The bracket is the last housing of a robot arm. It ties a force sensor to the wrist and shelters a circuit board. 4,000 a year; splashes; up to 96 N m in an emergency stop.

z = 0 is the wrist's face.
- Wrist: a spigot 77.93 mm across, from a shoulder at z = 0.5 to z = 10, with ten radial M4 threads at z = 5.5, every 36° from 90°, and an index dot at 0°. Cover rings need a diameter of 86 mm up to z = 11.
- Board: 73 mm across, at z = 20.4 to 22.
- Sensor: 75.9 mm disc, its front face at z = 35. Its rim, outside 58 mm, takes six M4 screws on a 67 mm circle, 15° either side of 60°, 180° and 300°, and a 4 mm pin at 0°. Inside the rim it must move freely.
- Tool flange, fixed to the sensor only: 32 mm neck to z = 44.55, then 63 mm head, which stands 6.5 mm proud at z = 57.55. An O-ring of 1.5 mm cord, in a groove 61.2 mm across at z = 48.85, seals the head against the bracket.
- Socket: M8 × 0.5, radial at 0°, z = 16.5.

Everything here is round about one axis, so the bracket is turned from thick 6061 tube, then milled and drilled. From the wrist's side, a 78 mm bore takes the spigot and the board. It narrows to 76 mm to centre the sensor, whose rim seats at z = 35.

In front of the seat, a web 8 mm thick has a 34 mm hole for the flange's neck. The web starts 1 mm beyond the sensor's face. The head has 0.3 mm round it and 0.5 mm behind it. So the flange's metal touches only the sensor, and the tool's force goes through it. The O-ring round the head is squeezed from 1.5 to 1.2 mm and keeps splashes out.

The collar is 4 mm thick round the spigot and the body 6 mm, at 90 mm outside. In an emergency stop, 96 N m at the spigot's 39 mm radius is 2.5 kN, or 0.25 kN for each of ten screws. Eight have button heads in flats that are open toward the collar's end. Two are countersunk. A shallow spot face gives the socket a flat seat.

The part in build123d (millimetres):

```python
"""Tool bracket."""

import functools
import math
from dataclasses import dataclass
from build123d import *

TOOL_LENGTH = 116.55
THREADS = {2: (0.4, 2.2, 3.8, 1.5), 2.5: (0.45, 2.7, 4.5, 2), 3: (0.5, 3.4, 5.5, 2.5), 4: (0.7, 4.5, 7, 3), 5: (0.8, 5.5, 8.5, 4), 6: (1, 6.6, 10, 5), 8: (1.25, 8.5, 13, 6)}
LEAD_IN = 0.5
COLLAR_R = 43
SPIGOT_R = 39
RUNNING_GAP = 0.5
RADIAL_SCREWS = 10
BUTTON_SINK = 2.4
FLUSH_SINK = 0.25
INDEX_DOT_D = 3
HEAD_SEAT_WIDTH, HEAD_SEAT_LENGTH, HEAD_SEAT_FILLET = 12, 9.5, 2
BEARING_SECTION = 6
SHIELD_DEPTH = 7
DOWEL_LENGTH = 10
DOWEL_PRESS = 0.02
STAR_THICKNESS = 2
PIN_COLLAR = 2.5
BOARD = 1.6
PLATE = 1.5
LOWER_POST = 15
INNER_POSTS = (32, 180, 320)
SINK_IN = 14
SPRING_CONE = 0.35
LINING = 0.5
DRIVE_WASHER = 1
CLUTCH_SHIM = 0.3
CHIP = 0.9
AIR_GAP = 0.4
DISC_R = 15
CODE_RING = 4.2
CODE_SHIM = 0.5
GRIP_FLANGE_R = 6


@dataclass(frozen=True)
class Size:
    """The wrist's joint module. The bracket takes only r, out and band from it; the rest shapes other parts."""

    name: str
    r: float  # barrel
    out: float  # to the output's band
    port: float  # to the port's band
    band: float
    blend: float
    rim: float  # middle of the sloping rim
    slope: float
    top: float  # of the lid
    crown: float  # its lean, as a share of the rim's
    posts: tuple  # angles of the lid's screws
    post_r: float
    clamped: bool
    wall: float
    stock: float  # machining allowance
    mouth: float  # radius of the wear ring's seat
    gear: tuple  # size, outer radius, length, pitch radius, circular spline's radius and width
    bolts: tuple  # thread, count, radius and length on the housing, radius and length on the output
    motor: tuple  # radius, stack, end winding, gap radius, rotor bore radius, bare rim
    shaft: tuple  # radii: bearing seats, ends, bore
    press: float  # of the wave generator, on the radius: twice the IT6 of shaft and bore
    slip_spring: tuple  # thickness, free height, newtons
    shim_r: float  # DIN 988
    pin_r: float
    key_depth: float  # of the lid's pockets in the wall
    post_lengths: tuple  # board to plate; plate to lid on its high and its low side

    face = property(lambda s: -s.out)
    middle = property(lambda s: s.face - s.band / 2)
    spline = property(lambda s: s.face + (6 if s.clamped else 4))
    web = property(lambda s: s.face - (1.5 if s.clamped else 3))
    hub = property(lambda s: s.web - 5.5)
    seat = property(lambda s: s.spline + s.gear[2])
    floor = property(lambda s: s.seat + s.bolts[0] + (4 if s.clamped else 3))
    stack = property(lambda s: s.seat + SHIELD_DEPTH + 1 + s.motor[2])
    bulkhead = property(lambda s: s.stack + s.motor[1] + s.motor[2] + 2)
    deck = property(lambda s: s.bulkhead + 10)
    star = property(lambda s: s.deck + PIN_COLLAR + 1)
    linings = property(lambda s: (s.star - LINING, s.star + STAR_THICKNESS))
    washers = property(lambda s: (s.linings[0] - DRIVE_WASHER, s.linings[1] + LINING))
    spring_seat = property(lambda s: s.washers[0] - s.slip_spring[0] - SPRING_CONE)
    flats = property(lambda s: s.washers[0] - SPRING_CONE)
    board = property(lambda s: s.deck + LOWER_POST)
    code_ring = property(lambda s: s.board - CHIP - AIR_GAP - CODE_RING)
    code_shim = property(lambda s: s.code_ring - CODE_SHIM)
    plate = property(lambda s: s.board + BOARD + s.post_lengths[0])
    clip = property(lambda s: s.washers[1] + DRIVE_WASHER + CLUTCH_SHIM)
    bearing_r = property(lambda s: s.shaft[0] + BEARING_SECTION)
    shield_r = property(lambda s: s.bolts[2] - s.bolts[0])
    pilot_r = property(lambda s: s.motor[0] + 0.7)
    lead_r = property(lambda s: s.motor[0] - 5.5)
    lead_angle = property(lambda s: 228 if s.clamped else 240)
    inner_posts = property(lambda s: INNER_POSTS if s.clamped else ())
    inner_post_r = property(lambda s: s.pin_r + 3)
    sink_y = property(lambda s: SINK_IN - s.board_r)
    board_r = property(lambda s: s.post_r + 4)
    code_ring_r = property(lambda s: max(DISC_R, s.shaft[1] + 2))
    notch_r = property(lambda s: s.board_r - GRIP_FLANGE_R)
    rise = property(lambda s: math.tan(math.radians(s.slope)))

    def lid_post(self, angle):
        return self.post_lengths[2 if 90 < angle < 270 else 1]

    def lid_boss(self, angle):
        return self.plate + PLATE + self.lid_post(angle)


SMALL = Size("Small", r=45, out=59, port=49.85, band=11, blend=8, rim=36, slope=16, top=58, crown=0.3, posts=(60, 180, 300), post_r=35.5, clamped=False, wall=3, stock=0.5, mouth=42,
             gear=(17, 40, 28, 21.6, 30, 9), bolts=(3, 12, 37, 25, 27, 12), motor=(30, 10, 4.5, 21.5, 16.5, 1.8), shaft=(10, 8.5, 6.75),
             press=0.022, slip_spring=(0.5, 1.1, 83), shim_r=12, pin_r=24, key_depth=0.7, post_lengths=(11, 6, 6))
TOOL_FACE = TOOL_LENGTH - SMALL.out
BOSS_R = 31.5
BOSS_HEIGHT = 6.5
FLANGE_HEAD = 13
SENSOR_AT = 27
SENSOR_THICKNESS = 8
SENSOR_R = 38
SENSOR_RIM_R = 29
SENSOR_HUB_R = 16
SENSOR_BOLT_R = 33.5
HUB_BOLT_R = 12
SPOKES = (60, 180, 300)
SENSOR_DOWEL_D = 4
SENSOR_DOWELS = [(HUB_BOLT_R, 30), (SENSOR_BOLT_R, 0)]
SOCKET_AT = 16.5
SOCKET_SINK = 0.5


def polar(r, angle, z=0):
    return Vector(r * math.cos(math.radians(angle)), r * math.sin(math.radians(angle)), z)


def spaced(count, start=0):
    return [start + 360 * k / count for k in range(count)]


def section(corners):
    """A half section through corners (r, z); a third number rounds the corner, or chamfers it if it is negative."""
    with BuildSketch(Plane.XZ) as half:
        with BuildLine():
            Polyline([tuple(c[:2]) for c in corners], close=True)
        make_face()
        for r, z, size in (c for c in corners if len(c) > 2):
            corner = half.vertices().sort_by_distance((r, z, 0))[0]
            fillet(corner, size) if size > 0 else chamfer(corner, -size)
    return half.sketch


def turned(corners):
    with BuildPart() as body:
        revolve(section(corners), Axis.Z)
    return body.part


def hole(at, along, d, depth, **more):
    return dict(at=tuple(at), along=tuple(along), d=d, depth=depth, **more)


def tapped(at, along, thread, length, pitch=None):
    fine = {"pitch": pitch} if pitch else {}
    pitch = pitch or THREADS[thread][0]
    return hole(at, along, thread - pitch, length + 2 * pitch, tap=thread, tap_depth=length, **fine)


def reamed(at, along, d, depth):
    return hole(at, along, round(d - 0.2, 1), depth, ream=d)


def drills(holes):
    """What a list of holes takes away: drill, point, thread and countersink."""
    cutters = []
    for h in holes:
        r, depth = h.get("ream", h["d"]) / 2, h["depth"]
        mouth = [(r, 0)]
        if "tap" in h:
            mouth = [(h["tap"] / 2, 0), (h["tap"] / 2, h["tap_depth"]), (r, h["tap_depth"])]
        elif "countersink" in h:
            mouth = [(h["countersink"] / 2, 0), (r, h["countersink"] / 2 - r)]
        point = 0 if h.get("angle") == 180 else 0.6 * r
        cutters.append(Plane(h["at"], z_dir=h["along"]).location * drill_shape(((0, 0), *mouth, (r, depth), (0, depth + point))))
    return cutters


drill_shape = functools.cache(turned)
UP = (0, 0, 1)
RADIAL_ANGLES = spaced(RADIAL_SCREWS, 90)
FLUSH_ANGLES = RADIAL_ANGLES[:: RADIAL_SCREWS // 2]
BUTTON_ANGLES = [angle for angle in RADIAL_ANGLES if angle not in FLUSH_ANGLES]


def head_seats():
    """The button heads' seats are open toward the collar's end, so that all eight are milled in one setting."""
    with BuildPart() as seats:
        with BuildSketch(Plane.XY.offset(RUNNING_GAP - SMALL.band / 2 + HEAD_SEAT_LENGTH)):
            for angle in BUTTON_ANGLES:
                with Locations(polar(COLLAR_R, angle)):
                    RectangleRounded(2 * BUTTON_SINK, HEAD_SEAT_WIDTH, HEAD_SEAT_FILLET, rotation=angle)
        extrude(amount=-SMALL.band)
    return seats.part


def flush_hole(r, angle, z):
    return hole(polar(r, angle, z), polar(-1, angle), THREADS[4][1], 5, countersink=9 + 2 * FLUSH_SINK)


def index_dot(r, z):
    """Between two screws, on collar and spigot: they are mated dot over dot."""
    return hole((r, 0, z), (-1, 0, 0), INDEX_DOT_D, 0.4)


def collar_holes(plane):
    return moved([index_dot(COLLAR_R, 0), *(flush_hole(COLLAR_R, angle, 0) for angle in FLUSH_ANGLES), *(hole(polar(COLLAR_R, angle), polar(-1, angle), THREADS[4][1], 5) for angle in BUTTON_ANGLES)], plane)


def moved(holes, plane):
    return [h | dict(at=tuple(plane.from_local_coords(h["at"])), along=tuple(plane.from_local_coords(h["along"]) - plane.origin)) for h in holes]


SENSOR_SEAT, BRACKET_END, HEAD_AT = SENSOR_AT + SENSOR_THICKNESS, TOOL_FACE - BOSS_HEIGHT, TOOL_FACE - FLANGE_HEAD
TOOL_BRACKET = [(SPIGOT_R, RUNNING_GAP, -LEAD_IN), (COLLAR_R, RUNNING_GAP), (COLLAR_R, SMALL.band), (SMALL.r, SMALL.band, -0.3), (SMALL.r, BRACKET_END, -2), (BOSS_R + 0.3, BRACKET_END, -LEAD_IN),
                (BOSS_R + 0.3, HEAD_AT - 0.5, -2), (SENSOR_HUB_R + 1, HEAD_AT - 0.5), (SENSOR_HUB_R + 1, SENSOR_SEAT + 1), (SENSOR_RIM_R, SENSOR_SEAT + 1), (SENSOR_RIM_R, SENSOR_SEAT),
                (SENSOR_R, SENSOR_SEAT), (SENSOR_R, SENSOR_AT + 2, -0.4), (SPIGOT_R, SENSOR_AT + 2)]
RIM_BOLTS = [angle + side for angle in SPOKES for side in (-15, 15)]
HUB_DOWEL, RIM_DOWEL = (reamed(polar(r, angle, SENSOR_SEAT), UP, SENSOR_DOWEL_D - DOWEL_PRESS, DOWEL_LENGTH / 2 + 1.5) for r, angle in SENSOR_DOWELS)
BRACKET_HOLES = [*collar_holes(Plane.XY.offset(SMALL.band / 2)), RIM_DOWEL, *(tapped(polar(SENSOR_BOLT_R, angle, SENSOR_SEAT), UP, 4, 7.2) for angle in RIM_BOLTS), tapped((SMALL.r, 0, SOCKET_AT), (-1, 0, 0), 8, 7.5, 0.5)]
SOCKET_SEAT = hole((SMALL.r, 0, SOCKET_AT), (-1, 0, 0), 10, SOCKET_SINK, angle=180)

with BuildPart() as bracket:
    revolve(section(TOOL_BRACKET), Axis.Z)
    add(Pos(0, 0, SMALL.band / 2) * head_seats(), mode=Mode.SUBTRACT)
    add(drills([*BRACKET_HOLES, SOCKET_SEAT]), mode=Mode.SUBTRACT)

result = bracket.part
```
